We need the tube that joins a ceramic insulator to a stainless flange, vacuum-tight. Take the flange's vacuum floor as zero, positive towards the air.
- The flange bore is 12.5 mm and runs from 0 to 11.2 mm. The joint to the flange is a weld at 0, made from the vacuum side.
- The alumina insulator has a land 11.3 mm across and 2 mm long. It enters the outer end and is brazed there; its shoulder stands at 25.7 mm.
- A live 6 mm rod runs along the axis and needs 1 mm of clearance.

A cable can pull sideways with 150 N at 51.2 mm. Air presses from outside at 1 bar. The assembly is baked at 350 °C again and again, and the flange grows far more than the ceramic. 900 a year.

The tube sits between two materials that grow differently, so it should match the ceramic and give way to the flange. Kovar grows much like alumina, and a thin wall yields.

I turn it from tube: 12.46 mm outside for the flange bore, 11.4 mm inside, which leaves 0.05 mm all round the land for the braze. The wall is then 0.53 mm.

The flange bore leaves 0.02 mm all round, and under the cable load the tube bends only about 0.01 mm at the air face, so the weld alone holds it. There the load has a 51.2 mm lever: 150 × 51.2 / 56.8 = 135 MPa, which the annealed alloy bears. The live rod has 2.7 mm all round.

At 25.7 mm long, the tube ends flush with the floor, where its edge can be welded in one turn, and the braze stays well away from that heat. It is a plain tube, with no step to stiffen it.

CAD program (FreeCAD, mm):

```python
"""Sleeve."""

import FreeCAD as App
import Part
from FreeCAD import Vector

FLANGE_T = 12.7
RECESS_DEPTH = 1.2
FLOOR_STEP = 0.3
FLOOR_DEPTH = RECESS_DEPTH + FLOOR_STEP
JOINT_PLAY = 0.04
SEAT_D, SLEEVE_OUT = 12.5, 14.5
SLEEVE_D = SEAT_D - JOINT_PLAY
SLEEVE_BORE = 11.4  # leaves the wall thin enough to yield to the ceramic
SLEEVE_L = FLANGE_T - FLOOR_DEPTH + SLEEVE_OUT  # ends flush with the floor, so that its weld seam lies open

sleeve = Part.makeCylinder(SLEEVE_D / 2, SLEEVE_L)
bore = Part.makeCylinder(SLEEVE_BORE / 2, SLEEVE_L + 2, Vector(0, 0, -1))

result = sleeve.cut(bore)
Part.show(result)
```
